Two of these, face to face, grip a 30 mm aluminium arm tube between the frame plates of a quadcopter; the same piece has to serve above and below the tube, 6,400 times a year. From the tube's axis, the plate's face is 18 mm away and offers two 3.4 mm holes, at 18.5 mm across and −3.5 mm along the arm, and at −18.5 and +3.5 mm; those are the upper plate's, and the lower plate's lie on the other diagonal, at 18.5 and +3.5 mm and at −18.5 and −3.5 mm. A second pair sits 46 mm further along the arm, and between them they hold 120 N of lift 640 mm from the frame's centre, up to 1.4 kN on one pair. At some places a 3 mm dowel, square to the plate, must enter the tube to stop it turning. The arm must come out without disturbing the lower piece.

With 6,400 needed, one shape for every place matters more than the last gram. I profile it from 6061-T6 flat bar and face it to 14 mm.

Each half stops 0.4 mm short of the tube's axis, so the screws close on the tube and not on metal. Clearance holes lie on one diagonal and tapped holes on the other. Turned over, the same piece meets its fellow correctly. Two M3 screws at 0.8 N m pull with about 2 × 0.8 / (0.2 × 0.003) = 2.7 kN, against 1.4 kN of load.

Notches leave ears 9.6 mm thick, so the clamp screws' heads sit below the plate and come out once it is off. The tapped holes are threaded 8 mm deep from both ends: one end for the fellow half, the other for the plate.

A 2.97 mm hole on the centreline takes the dowel by press fit. The bore's edges are chamfered so that they don't dig into the tube.

The part in CadQuery (millimetres):

```python
"""Arm clamp. Half of a tube clamp: two screws at 0.8 N m draw it to its fellow, two more fix it to a plate."""

from math import copysign
import cadquery as cq

ARM_D = 30
CLEAR = {2: 2.4, 2.5: 2.9, 3: 3.4, 4: 4.5}
PITCH = {2: 0.4, 2.5: 0.45, 3: 0.5, 4: 0.7}
LEAD_IN = 0.5
PIN_HOLE = 2.97
FRAME_HALF = 18
CLAMP_T = 14
CLAMP_HALF = 22
CLAMP_BOLT = 18.5
CLAMP_GAP = 0.4
CLAMP_STAGGER, CLAMP_EAR, CLAMP_THREAD, CLAMP_NOTCH, CLAMP_HOLLOW = 3.5, 10, 8, 14, (11, 7)
CLAMP_SCREWS = [(s * CLAMP_BOLT, s * CLAMP_STAGGER) for s in (1, -1)]  # across and along the arm; the threads lie on the other diagonal


def bore(points, d, start, end):
    """Round holes along y, from start to end, at points (x, z)."""
    return (
        cq.Workplane("XZ", origin=(0, start, 0))
        .pushPoints(points)
        .circle(d / 2)
        .extrude(start - end)
    )


def countersink(at, way, d, size=LEAD_IN):
    return cq.Workplane(obj=cq.Solid.makeCone(d / 2 + size, d / 2, size, cq.Vector(*at), cq.Vector(*way)))


clamp = (
    cq.Workplane("XY")
    .center(0, (FRAME_HALF + CLAMP_GAP) / 2)
    .rect(2 * CLAMP_HALF, FRAME_HALF - CLAMP_GAP)
    .extrude(CLAMP_T / 2, both=True)
)
clamp = clamp.cut(cq.Workplane("XY").circle(ARM_D / 2).extrude(CLAMP_T / 2, both=True))
clamp = clamp.cut(
    cq.Workplane("XY")
    .pushPoints([(-CLAMP_HOLLOW[0], FRAME_HALF), (CLAMP_HOLLOW[0], FRAME_HALF)])
    .circle(CLAMP_HOLLOW[1] / 2)
    .extrude(CLAMP_T / 2, both=True)
)

for side in (1, -1):  # no edge digs into the tube
    clamp = clamp.cut(countersink((0, 0, side * CLAMP_T / 2), (0, 0, -side), ARM_D))

for x, z in CLAMP_SCREWS:
    notch = (
        cq.Workplane("XY")
        .box(CLAMP_T, FRAME_HALF, CLAMP_T, centered=(True, False, True))
        .edges("|Y")
        .fillet(2.8)
        .translate((copysign(CLAMP_NOTCH + CLAMP_T / 2, x), CLAMP_EAR, copysign(CLAMP_T / 2, z)))
    )
    clamp = clamp.cut(notch)

threads = [(x, -z) for x, z in CLAMP_SCREWS]
clamp = (
    clamp.cut(bore(CLAMP_SCREWS, CLEAR[3], 0, CLAMP_EAR))
    .cut(bore(threads, 3 - PITCH[3], 0, FRAME_HALF))
    .cut(bore(threads, 3, CLAMP_GAP, CLAMP_GAP + CLAMP_THREAD))
    .cut(bore(threads, 3, FRAME_HALF - CLAMP_THREAD, FRAME_HALF))
    .cut(bore([(0, 0)], PIN_HOLE, 0, FRAME_HALF))
)

result = clamp
```
